- Catches leaks from the reagent bottles at the front of a tissue processor: 5 L from any one bottle. It lifts out through the front doors for emptying, without tools.
- Datum: middle plane, cabinet front, ground.
- It hangs in an opening of the base sheet, 618 mm wide, from 25 to 319 mm behind the front. The sheet's top is 70 mm above ground.
- Screw heads 9.5 mm across stand on the base 318 mm from the middle, 45 and 61 mm behind the front. The side panels' flanges begin 325 mm from the middle.
- A grate, 610 x 286 x 45 mm, stands in the tray on its rim, with its top 72 mm above ground.
- Load: five full bottles and the grate, 280 N.
- Formalin, ethanol, xylene.
- 400 a year.

Five litres must stay in a tray that fits the base's opening. At 616 x 292 mm outside, a spill stands 5,000,000 / (614 x 290) = 28 mm deep. The 42 mm walls hold about 7.3 L, which leaves room for carrying it out.

The tray hangs by a 13 mm ledge at each end, folded out from the wall and resting on the base. Each ledge is only 200 mm long, in the middle, because a full-length one would ride on the screw heads near the front. Over the ledges the tray is 642 mm wide and passes between the side flanges, 650 mm apart. If a ledge bore only at its tip, it would see 140 x 13 / (200 x 1² / 6) = 55 MPa, which 1 mm stainless steel carries easily.

With flat ledges the tray couldn't be lifted out by hand: its rim lies 2 mm below the base's top with only 1 mm of gap round it, and the ledges would lie flat on the sheet, so fingers would find no hold. The outer edge of each ledge is therefore turned up 25 mm and then 12 mm back toward the tray, and deburred. Once the bottles are out, fingers hook under it from inside, where 22 mm is free above the grate. The lip ends 309 mm from the middle, so the grate, which reaches 305 mm, still lifts out past it, and the width stays 642 mm.

It is laser cut, bent and welded shut at the corners, since folded corners would leak. 304 bears the reagents uncoated, and passivating restores the surface after welding.

The part in FreeCAD (millimetres):

```python
"""Spill tray. Hangs in the base and lifts out. Its corners are welded shut; drawn as folded.

The origin is the middle of its underside, 172 mm behind the cabinet front and 26 mm above ground.
"""

import math
import FreeCAD as App
import Part
from FreeCAD import Vector

SIDES = (-1, 1)
FLOOR = 70
THIN = 1
RELIEF = 1
CORNER_GAP = 0.3
SPILL = (616, 292, 42)
SPILL_Z = 26


def block(x0, x1, y0, y1, z0, z1):
    corner = Vector(min(x0, x1), min(y0, y1), min(z0, z1))
    return Part.makeBox(abs(x1 - x0), abs(y1 - y0), abs(z1 - z0), corner)


def plan(points):
    """A face from (point, radius) pairs; a radius above 0 rounds that square corner."""
    corners = []
    for i, (p, radius) in enumerate(points):
        if not radius:
            corners.append([p])
            continue
        a = (points[i - 1][0] - p).normalize()
        b = (points[(i + 1) % len(points)][0] - p).normalize()
        middle = p + (a + b) * (radius * (1 - math.sqrt(0.5)))
        corners.append([p + a * radius, middle, p + b * radius])
    edges = []
    for corner, following in zip(corners, corners[1:] + corners[:1]):
        if len(corner) == 3:
            edges.append(Part.Arc(*corner).toShape())
        edges.append(Part.LineSegment(corner[-1], following[0]).toShape())
    return Part.Face(Part.Wire(edges))


def fold(points, start, end, t):
    """Sheet bent square along points (x, z), with its metal on their left, from start to end along y."""
    line = [Vector(x, start, z) for x, z in points]
    ways = [(b - a).normalize() for a, b in zip(line, line[1:])]
    left = [Vector(-w.z, 0, w.x) for w in ways]
    other = [p + (a + b) * (t / (1 + a.dot(b))) for p, a, b in zip(line, left[:1] + left, left + left[-1:])]
    radii = [0, *[2 * t if n.dot(w) > 0 else t for n, w in zip(left, ways[1:])], 0]
    outline = list(zip(line, radii)) + [(p, 3 * t - r if r else 0) for p, r in zip(other, radii)][::-1]
    return plan(outline).extrude(Vector(0, end - start, 0))


def pan(length, width, height, t):
    """A tray on z = 0 with four walls that meet corner to corner."""
    parts = []
    for angle, a, b in ((0, length / 2, width / 2), (90, width / 2, length / 2)):
        sheet = fold([(-a, height), (-a, 0), (a, 0), (a, height)], -b + 2 * t + RELIEF, b - 2 * t - RELIEF, t)
        parts.append(sheet.rotated(Vector(0, 0, 0), Vector(0, 0, 1), angle))
    x, y, inside = length / 2, width / 2, t + CORNER_GAP
    for s in SIDES:
        parts.append(block(s * x, s * (x - t), inside - y, y - inside, 2 * t + RELIEF, height))
        parts.append(block(inside - x, x - inside, s * y, s * (y - t), 2 * t + RELIEF, height))
    return parts[0].multiFuse(parts[1:]).removeSplitter()


x, ledge = SPILL[0] / 2, FLOOR - SPILL_Z
hangers = [
    # Each ledge's outer edge is turned up and back as a finger lip, and deburred
    fold([(s * x, ledge - 12), (s * x, ledge), (s * (x + 13), ledge),
          (s * (x + 13), ledge + 25), (s * (x + 1), ledge + 25)][::s], -100, 100, THIN)
    for s in SIDES
]

result = pan(*SPILL, THIN).multiFuse(hangers).removeSplitter()
Part.show(result)
```
